Wiring for a 120 V pump passes through a 68 x 40 mm window in the side wall of a parts washer's steel tub, and this box covers the window from outside and carries the controls, within reach of wet hands and of greasy rags that can burn. From the window's centre, two M4 standoffs 7 mm across stand 6.8 mm out of the wall 58 mm to each side, two nuts with 9 mm washers to be covered sit 44 mm to each side and 19 mm up, the lid's skirt comes down to 40 mm above, and other nuts begin 35 mm below. It takes a rocker switch in a 22 x 30 mm cut-out, a fuse holder in a 12.7 mm hole with flats 12 mm apart, reaching 31 mm in, and a cord bushing in a 12 mm hole, all snapping into 2 mm panels; 10,000 a year.

Wet hands touch this box, so it is moulded in ABS, which insulates, and in a flame-retardant grade because rags may burn beside it. The walls are 2 mm, as the three snap-in parts need.

The body is 148 x 56 mm. Its inside reaches 26 mm above the window's centre and covers the upper nuts and their washers, which end at 23.5 mm. A 4 mm flange bears on the tub and still clears the lid's skirt and the lower nuts. The 50 mm depth leaves 19 mm between the fuse holder's tags and the wall for bending wires.

The screws sit at the bottom of two deep wells. There a 2 mm floor rests on each standoff, so short M4 screws clamp plastic against metal and don't bow the front. The wells' walls are only 1.3 mm, to limit sink marks where they join the front.

The cord enters from below, so water runs off it, and a 6 x 3 mm notch at the lower edge lets out any that gets in. Only the cord hole needs a slide.

The part in build123d (millimetres):

```python
"""Switch box. Its flange bears on the tub's wall at z = 0, and its screw wells on the standoffs."""

from math import radians, tan
from build123d import *

SHEET = 1.21
THICK = 1.9
M4_HOLE = 4.5
BOX_L, BOX_W, BOX_H, BOX_R, BOX_WALL, BOX_DRAFT, BOX_FLANGE = 148, 56, 50, 8, 2, 1, 4
WELL_X, WELL_D, WELL_WALL, WELL_DRAFT, BOX_FILLET = 58, 10.4, 1.3, 0.5, 0.6
STANDOFF_L = 8
WEEP = (6, 3)
WELL_FLOOR = STANDOFF_L - SHEET + BOX_WALL
WELLS = [(-WELL_X, 0), (WELL_X, 0)]
SWITCH_X = -18
SWITCH_CUTOUT = (22, 30)
FUSE_X = -42
FUSE_HOLE = 12.7
FUSE_FLATS = 12
FUSE_DEPTH = 26
RELIEF_D = 12
CORD_X = 22
CORD_Z = 37
STANDING = (Align.CENTER, Align.CENTER, Align.MIN)
HANGING = (Align.CENTER, Align.CENTER, Align.MAX)
CORD_PORT = Pos(-CORD_X, CORD_Z * tan(radians(BOX_DRAFT)) - BOX_W / 2, CORD_Z) * Rot(90 - BOX_DRAFT, 0, 0)


def pad(length, width, corner, z, height, taper=0, radius=0):
    """A round-cornered block that rises (or hangs) from z and narrows, with its far edge rounded."""
    with BuildPart() as block:
        with BuildSketch(Plane((0, 0, z), (1, 0, 0), (0, 0, height))):
            RectangleRounded(length, width, corner)
        extrude(amount=abs(height), taper=taper)
        if radius:
            fillet(block.edges().group_by(Axis.Z)[-1 if height > 0 else 0], radius)
    return block.part


def inner_edges(part, z):
    """The edges round whatever rises from or sinks into the flat face at height z."""
    faces = part.faces().filter_by(Plane.XY).filter_by_position(Axis.Z, z - 0.01, z + 0.01)
    return [edge for face in faces for wire in face.inner_wires() for edge in wire.edges()]


def punch(places, d, reach=2 * THICK):
    """Round holes through one wall of the piece that is being built."""
    with Locations(*places):
        Cylinder(d / 2, 2 * reach, mode=Mode.SUBTRACT)


def fuse_shank(play):
    """Two flats keep the fuse holder from turning."""
    with BuildPart() as shank:
        Cylinder((FUSE_HOLE - play) / 2, FUSE_DEPTH, align=HANGING)
        Box(FUSE_FLATS - play, 2 * FUSE_HOLE, FUSE_DEPTH, align=HANGING, mode=Mode.INTERSECT)
    return shank.part


def wells(d, z):
    with BuildPart() as pins:
        with BuildSketch(Plane.XY.offset(BOX_H)), Locations(*WELLS):
            Circle(d / 2 + (BOX_H - z) * tan(radians(WELL_DRAFT)))
        extrude(amount=z - BOX_H, taper=WELL_DRAFT)
        fillet(pins.edges().group_by(Axis.Z)[0], BOX_FILLET)
    return pins.part


def box_hollow():
    """The room inside the switch box, with the cut-outs for switch and fuse holder, and a weep notch below."""
    inside = BOX_L - 2 * BOX_WALL, BOX_W - 2 * BOX_WALL, BOX_R - BOX_WALL
    with BuildPart() as hollow:
        add(pad(*inside, 0, BOX_H - BOX_WALL, BOX_DRAFT))
        add(wells(WELL_D + 2 * WELL_WALL, WELL_FLOOR - BOX_WALL), mode=Mode.SUBTRACT)
        fillet(hollow.faces().sort_by(Axis.Z)[-1].edges(), BOX_FILLET)
        with Locations((-SWITCH_X, 0)):
            Box(*SWITCH_CUTOUT, BOX_H, align=STANDING)
        add(Pos(-FUSE_X, 0, BOX_H) * fuse_shank(0))
        add(Pos(0, -BOX_W / 2) * pad(WEEP[0], 3 * BOX_FLANGE, 1, 0, WEEP[1], 5 * BOX_DRAFT))
    return hollow.part


with BuildPart() as box:
    add(pad(BOX_L, BOX_W, BOX_R, 0, BOX_H, BOX_DRAFT, 1.5 * BOX_WALL))
    add(pad(BOX_L + 2 * BOX_FLANGE, BOX_W + 2 * BOX_FLANGE, BOX_R + BOX_FLANGE, 0, BOX_WALL, BOX_DRAFT))
    fillet(inner_edges(box, BOX_WALL), BOX_FILLET)
    add(box_hollow(), mode=Mode.SUBTRACT)
    add(wells(WELL_D, WELL_FLOOR), mode=Mode.SUBTRACT)
    punch(WELLS, M4_HOLE, BOX_H)
    punch([Pos(CORD_PORT.position) * Rot(90, 0, 0)], RELIEF_D)

result = box.part
```
